Each end of a robot's tilt cylinder hangs between two lugs, and this part joins them. The lugs are 20 mm thick with 30 mm bores, and their middles stand 28 mm either side of the centre plane. The cylinder's eye is 35 mm wide with a 30.04 mm bore and rocks through up to 60 degrees. When the boom is braked the cylinder pushes with 23.4 kN. An M6 set screw in each lug presses on the part to stop it turning or creeping out. There is free space past the lugs for removal. Four are needed a year.

A plain turned pin is enough, as the lugs' set screws hold it. It is 29.96 mm in diameter, so it slides into the 30 mm bores by hand and the eye can rock on it.

In double shear 23.4 kN gives about 17 MPa. Bending governs: with the push spread over the 35 mm eye and the lugs 56 mm apart between centres, the moment is 225 N m and the stress 85 MPa. C45 carries that with a wide margin and resists marking by the set screws better than mild steel.

The pin is 80 mm long and stands 2 mm out of each lug, so both bores bear over their full width. A 1 mm chamfer at each end helps it through the three bores.

CAD program (CadQuery, mm):

```python
"""Tilt pin."""

import cadquery as cq

LUG_T = 20
LUG_X = 28

half = LUG_X + LUG_T / 2 + 2

result = (
    cq.Workplane("XY")
    .circle(14.98)
    .extrude(half, both=True)
    .faces("<Z or >Z")
    .edges()
    .chamfer(1)
)
```
